- Backs a saddle clamp that holds a 26 mm cable sleeve in a pocket of a moving robot arm, and gives cable ties a hold on each side of the saddle.
- Datum: midpoint between two M5 threads, 46 mm apart, in raised bosses about 12 mm above the pocket's floor.
- The saddle lies on top, on the same two screws. It is 60 mm long across the sleeve, 10 mm wide along it, and its arch spans ±14.5 mm.
- Ties are 4.8 mm wide.
- Room in the pocket: 66 mm across the sleeve, 54 mm along it.
- The sleeve tugs as the arm swings; the ties must keep it from creeping through the saddle.
- Oil mist and welding dust.
- Two per robot, 600 a year.

A flat plate does the whole job: 3 mm S235, laser-cut, tumbled to take the edges off for the ties, and zinc-plated against rust.

It measures 62 × 50 mm with 3 mm corners, which carries the full 60 mm of the saddle and still drops into the pocket. Two 5.5 mm holes, 46 mm apart, share the saddle's M5 screws, so the plate needs no fixing of its own.

Four slots, 8 × 4 mm, stand at ±17 across and ±15 along the sleeve. Across, they begin at 15 mm, just outside the arch. Along, they begin at 11 mm, clear of the saddle's 5 mm half-width. A tie therefore goes down one slot, under the plate and up the other, and binds the sleeve on both sides of the saddle. The bosses leave 12 mm under the plate for threading it.

The part in OpenSCAD (millimetres):

```openscad
// Clamp plate.

$fn = 96;

CLEAR_5 = 5.5;
TIE_SLOT = [8, 4];
CLAMP_PLATE = [62, 50, 3];
CLAMP_CORNER = 3;
CLAMP_SPAN = 46;
CLAMP_SPOTS = [[-CLAMP_SPAN / 2, 0], [CLAMP_SPAN / 2, 0]];
CLAMP_SLOTS = corners_of(17, 15);

function corners_of(u, v) = [[u, v], [-u, v], [-u, -v], [u, -v]];

module rounded_rectangle(size, r) {
    offset(r = r)
        offset(delta = -r)
            square(size, center = true);
}

// Slot along y, size = [overall length, width]
module slot(size) {
    hull()
        for (s = [-1, 1])
            translate([0, s * (size[0] - size[1]) / 2])
                circle(d = size[1]);
}

linear_extrude(height = CLAMP_PLATE[2])
    difference() {
        rounded_rectangle([CLAMP_PLATE[0], CLAMP_PLATE[1]], CLAMP_CORNER);
        for (spot = CLAMP_SPOTS)
            translate(spot)
                circle(d = CLEAR_5);
        for (spot = CLAMP_SLOTS)
            translate(spot)
                slot(TIE_SLOT);
    }
```
